Where a servo motor's power lead meets its frame, a cover has to seal the entry to IP55 and hold the lead against a 100 N pull and against twist. The frame's flat side is the datum, with the origin midway between two M2.5 threads 17 mm apart. The flat runs from 9.5 mm below to 17.5 mm above, and is 35 mm wide. On it lie a cable slot with a 10 x 3.5 mm bush, 4.65 mm below, and an earth screw 3.3 mm high with a 6 mm washer, 7.5 mm to the right and 7.2 mm above. A rubber gasket 2 mm thick goes underneath and wants 1.6 mm. The 7 mm lead comes straight out at the origin. It carries a crimped ferrule, with a flange 9.8 x 0.4 mm and a hexagon 7.6 mm across flats and 3.5 mm long, and a grommet 10 mm across and 3.6 mm high. A clamp plate on the same two screws presses on the grommet. Height limit 16 mm; 20,000 a year.

Seal, cable anchor and screw posts together make a shape for one moulding. Flame-retardant PBT with 30% glass insulates, and is stiff enough to press a gasket between only two screws.

The box is 28 x 23 mm and 14 mm high, with 1.8 mm walls. It sits 2 mm above the screws' line, which brings both the slot and the earth screw inside. The rim stops 1.6 mm short of the frame. Only the noses of the two posts touch it, so they limit the gasket's squeeze. The posts are tied to the side walls, and their shoulders seal round the screws.

At the top a seat 3 mm deep takes the 3.6 mm grommet, which the clamp squeezes by 0.6 mm. Below it a cup has a hexagonal hole, 7.7 mm across flats, that keeps the ferrule from turning. The ferrule's flange bears on the cup's inner end. There 100 N spreads over about 23 mm², or 4 MPa, and passes into the plastic without loading the rubber.

CAD program (CadQuery, mm):

```python
"""Outlet box. Covers the phases' slot and the earth screw. The frame's side is z = 0"""

import math

import cadquery as cq

DRAFT = 1.2
ROOT_R = 0.5
CLAMP_SCREWS = 17
GROMMET_D = 10
GROMMET_SEAT = 3
FERRULE_L = 3.5
FERRULE_WALL = 0.6
FERRULE_BITE = 0.3
FERRULE_PLAY = 0.1
BOX_L, BOX_W, BOX_H, BOX_WALL, BOX_OFFSET, BOX_R = 28, 23, 14, 1.8, 2, 3
POST_D = 6.8
POST_NOSE_D = 4.8
GASKET_ROOM = 1.6
POWER_LEAD_D = 7
CLEAR = {2: 2.4, 2.5: 2.9, 3: 3.4}
CLAMP_HOLES = [(side * CLAMP_SCREWS / 2, 0) for side in (1, -1)]


def down(z):
    return cq.Workplane(cq.Plane(origin=(0, 0, z), xDir=(1, 0, 0), normal=(0, 0, -1)))


def ferrule_flats(lead):
    """Across the hexagon that a ferrule is crimped to."""
    return lead + 2 * (FERRULE_WALL - FERRULE_BITE)


def rounded_block(length, width, r, height):
    """Drafted block that stands on the gasket's plane."""
    profile = cq.Sketch().rect(length, width).vertices().fillet(r)
    return (
        cq.Workplane("XY", origin=(0, BOX_OFFSET, GASKET_ROOM))
        .placeSketch(profile)
        .extrude(height, taper=DRAFT)
    )


roof = BOX_H - BOX_WALL
box = rounded_block(BOX_L, BOX_W, BOX_R, BOX_H - GASKET_ROOM).faces(">Z").edges().fillet(1.5)
cavity = (
    rounded_block(BOX_L - 2 * BOX_WALL, BOX_W - 2 * BOX_WALL, BOX_R - BOX_WALL, roof - GASKET_ROOM)
    .faces(">Z")
    .edges()
    .fillet(ROOT_R)
)
box = box.cut(cavity)

# posts that seal round the screws and are tied to the walls, their noses that limit the gasket's squeeze, and the grommet's cup
post_x = CLAMP_SCREWS / 2
tie_x = (BOX_L - BOX_WALL) / 2
post = (
    down(roof)
    .moveTo(post_x, -POST_D / 2)
    .lineTo(tie_x, -POST_D / 2)
    .lineTo(tie_x, POST_D / 2)
    .lineTo(post_x, POST_D / 2)
    .threePointArc((post_x - POST_D / 2, 0), (post_x, -POST_D / 2))
    .close()
    .extrude(roof - GASKET_ROOM, taper=0.6)
)
noses = (
    down(GASKET_ROOM)
    .pushPoints(CLAMP_HOLES)
    .circle(POST_NOSE_D / 2)
    .extrude(GASKET_ROOM, taper=0.6)
)
cup = (
    down(roof)
    .circle(GROMMET_D / 2 + 1.4)
    .extrude(GROMMET_SEAT + FERRULE_L - BOX_WALL, taper=1)
)
box = box.union(post).union(post.mirror("YZ")).union(noses).union(cup)
box = box.cut(down(BOX_H).circle(GROMMET_D / 2).extrude(GROMMET_SEAT))

# the ferrule's flange bears on the end of the cup, and its hexagon lies in it
hexagon = ferrule_flats(POWER_LEAD_D) + FERRULE_PLAY
hexagon_mouth = hexagon + 2 * FERRULE_L * math.tan(math.radians(0.6))
box = box.cut(
    cq.Workplane("XY", origin=(0, 0, BOX_H - GROMMET_SEAT - FERRULE_L))
    .polygon(6, hexagon_mouth / math.cos(math.pi / 6))
    .extrude(FERRULE_L, taper=0.6)
)
box = box.cut(
    cq.Workplane("XY")
    .pushPoints(CLAMP_HOLES)
    .circle(CLEAR[2.5] / 2 + 0.1)
    .extrude(BOX_H, taper=0.6)
)

result = box
```
